A welding robot's forearm carries the wrist and its two motors. Sizes in mm from the centre of the drive face behind it: x forward, y left, z up.
- Drive face: 120 pilot, eight M6 on a 70 circle; turns the part with 110 N m at peak. A cable tube, 54 across, is pressed in.
- Wrist axis along y at x 445. Right: reducer, 62 body, eight M3 on a 71 circle, seat at y −63. Left: bearing 65 × 7 from y 60. The wrist, 106 across, swings ±120° between y −53 and 58.
- Motors, 40 square: from the right at x 151, z 44, 100 long; from the left at x 80, z 46, 136 long. Their plates, 86 × 42 round x 145 and 86, with M4 at 70 × 24, slide on y ∓62, inside the belts, whose pulleys stand from y ∓74 to ∓86.
- A 32 tube brings the torch cable along x.
- An 8 pin, pressed 17 deep into the back at y 19, z 72, ends the turn. A comb for the motors' cables takes two M3 at x 175, y 30, z ±3.5. Gauge pins set both axes at zero: a 6 at x 3, y −92, z 0 and a 3 at x 481, y 69, z −19.
- Spatter must not reach the motors.
- Wrist 3 kg; load 6 kg, 200 beyond its axis.
- Beyond x 50: 160 × 160 at most, without pulleys, belts and covers.
- 400 a year.

The weight hangs far from the drive: (6 × 0.645 + 3 × 0.495) × 9.81 = 53 N m at rest, before the part's own. So it has to be light and stiff, and hollow for motors and cable. A356 in T6, sand-cast round one core, gives a closed box round the motors, with walls mostly 7 to 11 thick and rims of 5.

Behind lies the motor room, then a slot for the torch cable, then a fork for the wrist. A slanting frame between room and slot takes a guard plate against spatter. Each flank is a shallow belt room with a rim at y ±72, for a domed cover, since the belts run outside that rim. Motor plates seat 10 below that rim, on lands 5 longer than the plates so that they can slide to tighten the belts.

The reducer's bore locates the wrist. The bearing's bore has 0.02 of play, so its ring slides to where the wrist puts it and is bonded there; a press fit would strain the fork.

The flanks draw to either side with draft, and each side's lands are cut in one set-up. The two wrist bores are both cut from the left, the 62 through the 65: turning the part over between them could put them out by more than the 0.01 that the ring can shift.

CAD program (build123d, mm):

```python
"""Forearm. Its x counts from 265 behind the drive face. J4 is that drive, J5 swings the wrist and J6 turns the wrist's flange."""

from collections import namedtuple
from functools import cache
from math import asin, atan2, cos, pi, radians, sin, sqrt, tan
from build123d import *

X, Y, Z = Vector(1, 0, 0), Vector(0, 1, 0), Vector(0, 0, 1)
RIGHT, LEFT = -Y, Y
Side = namedtuple("Side", "height edge_width edge_height draft slope", defaults=(0, 0, 1.5, 0))
Cut = namedtuple("Cut", "kind up at d depth rise", defaults=(0, 0))
Belt = namedtuple("Belt", "driver driven length")
Bearing = namedtuple("Bearing", "bore outer width")
Stop = namedtuple("Stop", "pin depth sleeve height")


def facing(at, up):
    """The plane at a point that looks along `up`."""
    return Plane(at, x_dir=Y if abs(Vector(up).X) > 0.999 else X - Vector(up) * Vector(up).X, z_dir=up)


def spots(at, up, places):
    return [facing(at, up).from_local_coords(place) for place in places]


def polar(r, angle):
    return r * cos(radians(angle)), r * sin(radians(angle))


def circle_of(at, up, pcd, count, start=0):
    return spots(at, up, [polar(pcd / 2, start + 360 * k / count) for k in range(count)])


def grid_of(at, up, length, width):
    return spots(at, up, [(i * length / 2, j * width / 2) for i, j in ((-1, -1), (1, -1), (1, 1), (-1, 1))])


def comb_screws(at, reach):
    return [at + Vector(0, reach, side * COMB_PITCH / 2) for side in (-1, 1)]


def on_side(y, places):
    return [Vector(x, y, z) for x, z in places]


def corners(polygon, r=0, inset=0):
    """The chain of circles that rounds an anticlockwise polygon; a corner may name its own radius."""
    points, chain = [Vector(p[:2]) for p in polygon], []
    for corner, before, point, after in zip(polygon, points[-1:] + points, points, points[1:] + points[:1]):
        a, b = Z.cross(point - before).normalized(), Z.cross(after - point).normalized()
        signed = (corner[2] if len(corner) > 2 else r) * (1 if a.cross(b).Z > 0 else -1)
        centre = point + (a + b) * ((signed + inset) / (1 + a.dot(b)))
        chain.append((centre.X, centre.Y, signed))
    return chain


def stop_hole(at, up, stop, kind="ream"):
    return Cut(kind, up, [at], stop.pin - STOP_PRESS, stop.depth)


def belt_span(belt):
    """The centre distance at which a stock belt is taut."""
    free = belt.length - BELT_PITCH * (belt.driver + belt.driven) / 2
    return (free + sqrt(free**2 - 2 * (BELT_PITCH * (belt.driven - belt.driver) / pi) ** 2)) / 4


FOREARM_LENGTH = 710
STOCK = 3
LEAD_IN = 0.5
WINDOW_R = 4.5
LAND_R = 10.5
SEAT_PLAY = 0.01
PITCH = {3: 0.5, 4: 0.7, 5: 0.8, 6: 1, 8: 1.25, 10: 1.5, 12: 1.5, 16: 2, 20: 1.5, 25: 1.5, 32: 1.5}  # M12 and those from M20 up are fine threads
CORD_GROOVE = (2.7, 1.6)
STOP_PRESS = 0.03
BELT_PITCH = 5
J4_STOP = Stop(8, 17, 12, 7)
ZERO_PIN, WRIST_ZERO_PIN = 6, 3  # an axis stands at zero when a gauge pin enters the reamed holes of both its links
BARREL_R = 88
J4_OUTPUT = 120
J4_CASE_PCD = 148
J4_OUT_PCD = 70
J4_OUT_X = 265
J4_TUBE_D = 54
J4_STOP_ANGLE = 75
J4_LUG_Y = -BARREL_R - 4
COMB_STEM = 15
COMB_PITCH = 7
FORE_OUTLINE = corners([(298, -47, 18), (424, -46, 60), (474, -16, 70), (610, -14, 190), (704, -58, 60), (760, -44, 36), (764, 42, 44), (500, 76, 1500), (298, 88, 18)])
FORE_HALF, FORE_DRAFT, FORE_WALL, BELT_FLOOR = 72, {-1: 1.5, 1: 3.5}, 5, 62
FORE_FLANGE_X, FORE_ROOM_X, SLOT_HALF, FORK_Y, FORK_X = 262, 284, 42, (-55, 60), 632
FORE_FLANGE = [(0, 250), (BARREL_R, 250), (BARREL_R, 272, 3), (49, 287, 8), (46, 306), (0, 306)]
FORE_ROOM = [(318, -26, 13), (420, -26, 13), (440, 57, 13), (318, 67, 13)]
FORE_SLOT = [(440, -60, 28), (790, -60, 28), (790, 72, 28), (576, 72, 28), (536, 68, -5), (440, 41, 28)]
CHEEK_POCKET = [(490, 30, 24), (604, 22, 20)]
BOSS_R = 6
COVER_SCREWS = {
    -1: [(305, -15), (369, -39), (496, -8), (628, -16), (743, -38), (748, 24), (631, 52), (506, 67), (380, 76), (305, 48)],
    1: [(308, -15), (380, -36), (520, -5), (748, -28), (744, 25), (600, 53), (460, 68), (318, 77)],
}
J5_AXIS = X * FOREARM_LENGTH
J5_BELT = Belt(18, 20, 690)
J6_BELT = Belt(14, 22, 825)
J5_MOTOR_Z = 44
J6_MOTOR_Z = 46
J5_MOTOR_AT = Vector(FOREARM_LENGTH - sqrt(belt_span(J5_BELT) ** 2 - J5_MOTOR_Z**2), -BELT_FLOOR, J5_MOTOR_Z)
J6_GEARBOX_AT = Vector(FOREARM_LENGTH - sqrt(belt_span(J6_BELT) ** 2 - J6_MOTOR_Z**2), BELT_FLOOR, J6_MOTOR_Z)
WRIST_PLATE = (86, 42)
WRIST_PLATE_HOLES = (70, 24)
WRIST_PLATE_SHIFT = 6
MOTOR_WINDOW = (58, 43)
TAKE_UP, J5_ZERO = 5, (36, -19)
J5_PLATE_AT, J6_PLATE_AT = J5_MOTOR_AT - X * WRIST_PLATE_SHIFT, J6_GEARBOX_AT + X * WRIST_PLATE_SHIFT
J5_OUTER = 79
J5_BODY = 62
J5_CASE_PCD = 71
J5_SEAT_Y = -63
J5_BEARING, FORE_ROOM_HALF = Bearing(50, 65, 7), 53
GUARD_AT = X * 466
GUARD_UP = (X - Z).normalized()
GUARD_SCREWS, GUARD_FRAME, GUARD_WINDOW = [(s, y) for s in (-43, 65) for y in (-33, 33)], 12, (-36, 36, -31, 50, 14)
FORE_COMB_X, FORE_COMB_REACH = 440, 30
FORE_CUTS = {
    "right land": Cut("flat", RIGHT, [Vector(534, -FORE_HALF, 17)], (476, 150), 0, STOCK),
    "right cover threads": Cut("tap", RIGHT, on_side(-FORE_HALF, COVER_SCREWS[-1]), 4, 10),
    "J5 face": Cut("round", RIGHT, [J5_AXIS + Y * J5_SEAT_Y], J5_OUTER + 2, 0, FORE_HALF + J5_SEAT_Y),
    "J5 plate land": Cut("window", RIGHT, [J5_PLATE_AT], (WRIST_PLATE[0] + TAKE_UP, WRIST_PLATE[1] + 2), 0, FORE_HALF - BELT_FLOOR),
    "J5 window": Cut("window", RIGHT, [J5_PLATE_AT], MOTOR_WINDOW, 22),
    "J6 tail window": Cut("window", RIGHT, [Vector(J6_GEARBOX_AT.X, -BELT_FLOOR, J6_MOTOR_Z)], (46, MOTOR_WINDOW[1]), 16, 2),
    "J5 plate threads": Cut("tap through", RIGHT, grid_of(J5_PLATE_AT, RIGHT, *WRIST_PLATE_HOLES), 4, 21),
    "J5 threads": Cut("tap through", RIGHT, circle_of(J5_AXIS + Y * J5_SEAT_Y, RIGHT, J5_CASE_PCD, 8, 22.5), 3, 9),
    "comb threads": Cut("tap through", X, comb_screws(X * FORE_COMB_X, FORE_COMB_REACH), 3, 10),
    "guard threads": Cut("tap through", GUARD_UP, spots(GUARD_AT, GUARD_UP, GUARD_SCREWS), 4, GUARD_FRAME),
    "left land": Cut("flat", LEFT, [Vector(534, FORE_HALF, 17)], (476, 150), 0, STOCK),
    "drain hole": Cut("drill", LEFT, [Vector(566, SLOT_HALF + 7, 12)], 5, 9),
    "left cover threads": Cut("tap", LEFT, on_side(FORE_HALF, COVER_SCREWS[1]), 4, 10),
    "bearing seat": Cut("seat", LEFT, [J5_AXIS + Y * 69], J5_BEARING.outer + 2 * SEAT_PLAY, 10),  # the ring slides in, and is bonded where the J5 reducer puts it
    "J5 seat": Cut("seat", RIGHT, [J5_AXIS + Y * J5_SEAT_Y], J5_BODY, 9),
    "J6 plate land": Cut("window", LEFT, [J6_PLATE_AT], (WRIST_PLATE[0] + TAKE_UP, WRIST_PLATE[1] + 2), 0, FORE_HALF - BELT_FLOOR),
    "J6 window": Cut("window", LEFT, [J6_PLATE_AT], MOTOR_WINDOW, 16),
    "J6 socket notch": Cut("window", LEFT, [J6_GEARBOX_AT - Z * 24], (24, 16), 16, STOCK),
    "J6 plate threads": Cut("tap through", LEFT, grid_of(J6_PLATE_AT, LEFT, *WRIST_PLATE_HOLES), 4, 12),
    "flange face": Cut("round", -X, [X * FORE_FLANGE_X], 2 * BARREL_R + 14, 0, 6),
    "J4 seat": Cut("seat", -X, [X * FORE_FLANGE_X], J4_OUTPUT, J4_OUT_X - FORE_FLANGE_X),
    "tube seat": Cut("seat", -X, [X * J4_OUT_X], J4_TUBE_D, FORE_ROOM_X + STOCK - J4_OUT_X + 1),
    "stop pin": stop_hole(circle_of(X * FORE_FLANGE_X, X, J4_CASE_PCD, 1, J4_STOP_ANGLE)[0], -X, J4_STOP),
    "J4 screw seats": Cut("round", X, [X * FORE_ROOM_X], J4_OUT_PCD + 12, 0, STOCK),
    "J4 zero hole": Cut("ream", RIGHT, [Vector(FORE_FLANGE_X + 6, J4_LUG_Y, 0)], ZERO_PIN, 6),
    "J5 zero hole": Cut("ream", LEFT, [J5_AXIS + on_side(69, [J5_ZERO])[0]], WRIST_ZERO_PIN, 11),
    "J4 screws": Cut("drill", -X, circle_of(X * J4_OUT_X, X, J4_OUT_PCD, 8, 22.5), 6.6, FORE_ROOM_X - J4_OUT_X + 1),
}


def outline(circles, inset=0, rounding=0):
    """Arcs and their common tangents, anticlockwise round a chain of circles."""
    full = [c if len(c) == 5 else (*c, 1, 0) for c in circles]
    chain = [(Vector(x + shift * rounding, y), r - inset - shrink * rounding) for x, y, r, shrink, shift in full]
    if len(chain) == 1:
        return Wire.make_circle(chain[0][1], Plane(chain[0][0]))
    headings = [atan2((b - a).Y, (b - a).X) + asin((ra - rb) / (b - a).length) for (a, ra), (b, rb) in zip(chain, chain[1:] + chain[:1])]
    arcs = []
    for k, (centre, r) in enumerate(chain):
        sweep = (headings[k] - headings[k - 1]) % (2 * pi) - (2 * pi if r < 0 else 0)
        arcs.append([centre + Vector(sin(a), -cos(a)) * r for a in (headings[k - 1] + sweep * f for f in (0, 0.5, 1))])
    return Wire([edge for arc, after in zip(arcs, arcs[1:] + arcs[:1]) for edge in (Edge.make_three_point_arc(*arc), Edge.make_line(arc[2], after[0]))])


def oblong(x0, x1, y0, y1, r):
    return corners([(x0, y0), (x1, y0), (x1, y1), (x0, y1)], r)


def slab(circles, plane, above=None, below=None, inset=0):
    """A cast body: its outline lofted to both sides of a plane, with draft and rounded edges."""
    faces = []
    for way, side in ((1, above), (-1, below)):
        wires = [plane * outline(circles, inset)]
        if side:
            for angle in (0, 22.5, 45, 67.5, 90) if side.edge_width else (0,):
                height = side.height - side.edge_height * (1 - sin(radians(angle)))
                section = outline(circles, inset + height * tan(radians(side.draft)), side.edge_width * (1 - cos(radians(angle))))
                wires.append(plane * Pos(0, 0, way * height) * Rot(way * side.slope * height / side.height, 0, 0) * section)
            faces += Shell.make_loft(wires[:2], ruled=True).faces()
            if side.edge_width:
                faces += Shell.make_loft(wires[1:]).faces()
        faces.append(Face(wires[-1]))
    return Solid(Shell(faces)).fix()


def side_plane(y):
    """The x-z plane at y."""
    return Plane.XZ.offset(-y)


def outward(side, shape):
    """The sides of a slab that grows only to the robot's right (-1) or left (1)."""
    return (shape, None) if side < 0 else (None, shape)


def gable(x0, x1, z0, z1, half):
    """The room between ends that lean in from the parting at y = 0."""
    lean = half * tan(radians(1.1))
    plan = [(x0, 0), (x0 + lean, -half), (x1 - lean, -half), (x1, 0), (x1 - lean, half), (x0 + lean, half)]
    return Solid.extrude(Face(Wire.make_polygon([(x, y, z0) for x, y in plan])), Z * (z1 - z0))


def turned(profile, at=(0, 0, 0), up=Z):
    """A body of revolution from corners (radius, height, fillet)."""
    with BuildPart() as body:
        with BuildSketch(Plane.XZ) as section:
            Polygon(*[p[:2] for p in profile], align=None)
            for corner in (p for p in profile if len(p) > 2):
                fillet(section.vertices().sort_by_distance(corner[:2])[0], corner[2])
        revolve(axis=Axis.Z)
    return facing(at, up) * body.part.solid()


def rod(d, start, end, at=(0, 0, 0), up=Z):
    return Solid.make_cylinder(d / 2, end - start, facing(at, up).offset(start))


def boss(r, height, at, up, draft=2):
    """A drafted boss whose top, of radius r, lies at a point."""
    return Solid.make_cone(r + height * tan(radians(draft)), r, height, facing(at, up).offset(-height))


def tap_drill(d):
    return round(d - PITCH[d] + 0.01, 1)


def ream_drill(d):
    return round(d - 0.2, 1) if d < 13 else round(d) - 0.25


def drilled_depth(cut):
    return cut.depth + {"tap": 3 * PITCH.get(cut.d, 0), "tap through": 2 * PITCH.get(cut.d, 0), "ream": 2}.get(cut.kind, 0)


def cut_shape(cut):
    """What one machined feature takes away: its depth below z = 0 and its rise above."""
    top = cut.rise + 0.5 * bool(cut.rise)
    if cut.kind in ("flat", "window", "keyway"):
        with BuildPart() as room:
            with BuildSketch(Plane.XY.offset(top)):
                if cut.kind == "keyway":
                    SlotOverall(*reversed(cut.d), rotation=90)
                else:
                    RectangleRounded(*cut.d, WINDOW_R if cut.kind == "window" else LAND_R)
            extrude(amount=-top - cut.depth)
        return room.part
    r, depth = cut.d / 2, drilled_depth(cut)
    if cut.kind == "groove":
        return turned([(r, 0), (r, -depth), (r + CORD_GROOVE[0], -depth), (r + CORD_GROOVE[0], 0)])
    if cut.kind == "seat":
        wall = [(r + LEAD_IN, 0), (r, -LEAD_IN), (r, -depth), (0, -depth)]
    elif cut.kind in ("tap", "ream"):
        core = tap_drill(cut.d) / 2 if cut.kind == "tap" else ream_drill(cut.d) / 2
        wall = [(r, top), (r, -cut.depth), (core, -cut.depth), (core, -depth), (0, -depth - core * tan(radians(20)))]
    else:
        wall = [(r, top), (r, -depth), (0, -depth - r * tan(radians({"drill": 20, "jig ream": 31}.get(cut.kind, 0))))]
    return turned([(0, top), *wall])


def machine(cuts):
    """Takes a table of machined features out of the part being built."""
    for cut in cuts.values():
        shape = cut_shape(cut)
        with Locations(*[facing(at, cut.up) for at in cut.at]):
            add(shape, mode=Mode.SUBTRACT)


def rim_inset(side):
    return FORE_HALF * tan(radians(FORE_DRAFT[side]))


@cache
def forearm_skin():
    with BuildPart() as pockets:  # belt rooms
        for side in (-1, 1):
            mouth = side_plane(side * (FORE_HALF + STOCK + 1))
            add(slab(FORE_OUTLINE, mouth, *outward(-side, Side(FORE_HALF + STOCK - BELT_FLOOR - 1, draft=2)), rim_inset(side) + FORE_WALL))
            add(slab(CHEEK_POCKET, mouth, *outward(-side, Side(FORE_HALF + STOCK - SLOT_HALF - FORE_WALL, 4, 4, 3))))
            add([boss(BOSS_R, 16, at, Y * side) for at in on_side(side * (FORE_HALF + STOCK + 2), COVER_SCREWS[side])], mode=Mode.SUBTRACT)
        add(boss(J5_BEARING.outer / 2 + 5, 8, FORE_CUTS["bearing seat"].at[0], LEFT), mode=Mode.SUBTRACT)
        add(boss(4.5, 8, FORE_CUTS["J5 zero hole"].at[0] + RIGHT, LEFT), mode=Mode.SUBTRACT)
    with BuildPart() as skin:
        add(slab(FORE_OUTLINE, Plane.XZ, *[Side(FORE_HALF + STOCK, draft=FORE_DRAFT[side]) for side in (-1, 1)]))
        add(turned(FORE_FLANGE, up=X) & gable(FORE_FLANGE_X - 4, 400, -100, 100, 100))
        add(slab(oblong(FORE_FLANGE_X - 2, FORE_FLANGE_X + 14, -12, 12, 4), Plane.XZ, Side(-J4_LUG_Y, draft=1)))
        add(slab(oblong(FORE_FLANGE_X + 4, FORE_FLANGE_X + 25, 46, 84, 4), Plane.XZ, Side(4), Side(31, 3, 3)))  # rib for the stop pin
        add(pockets.part, mode=Mode.SUBTRACT)
    return skin.part


@cache
def forearm_rooms():
    """The motor room, the slot for the torch cable and the fork's opening."""
    seat = facing(GUARD_AT, GUARD_UP)
    with BuildPart() as frame:  # the guard's seat, notched for the screws of J4
        with BuildSketch(seat):
            Rectangle(240, 2 * BELT_FLOOR)
        extrude(amount=-GUARD_FRAME)
        with BuildSketch(Plane.YZ):
            add(Face(outline(oblong(*GUARD_WINDOW))))
        extrude(amount=FORK_X, mode=Mode.SUBTRACT)
        add([rod(2 * BOSS_R, -GUARD_FRAME, 0, at, GUARD_UP) for at in FORE_CUTS["guard threads"].at])
        add([rod(11.5, 0, FORK_X, at, X) for at in FORE_CUTS["J4 screws"].at], mode=Mode.SUBTRACT)
        add(forearm_skin(), mode=Mode.INTERSECT)
    with BuildPart() as room:
        add(slab(FORE_SLOT, Plane.XZ, Side(SLOT_HALF, 14, 20), Side(SLOT_HALF, 14, 20)))
        add(slab(oblong(FORK_X, 830, -95, 110, 24), Plane.XZ, Side(-FORK_Y[0], 12, 12), Side(FORK_Y[1], 16, 16)))
        add(slab(FORE_ROOM, Plane.XZ, Side(FORE_ROOM_HALF, 5, 5), Side(FORE_ROOM_HALF, 5, 5, FORE_DRAFT[1])))
        add(turned([(0, 218), (23, 228), (23, FORE_ROOM_X + STOCK), (41, FORE_ROOM_X + STOCK), (41, 326), (0, 326)], up=X))
        add(frame.part, mode=Mode.SUBTRACT)
        with Locations((FORE_COMB_X, FORE_COMB_REACH - 5, 0)):  # lug of the comb
            Box(10, SLOT_HALF, COMB_STEM, align=(Align.MAX, Align.MIN, Align.CENTER), mode=Mode.SUBTRACT)
    return [room.part]


with BuildPart() as forearm:
    add(forearm_skin())
    add(forearm_rooms(), mode=Mode.SUBTRACT)
    machine(FORE_CUTS)

result = forearm.part
```
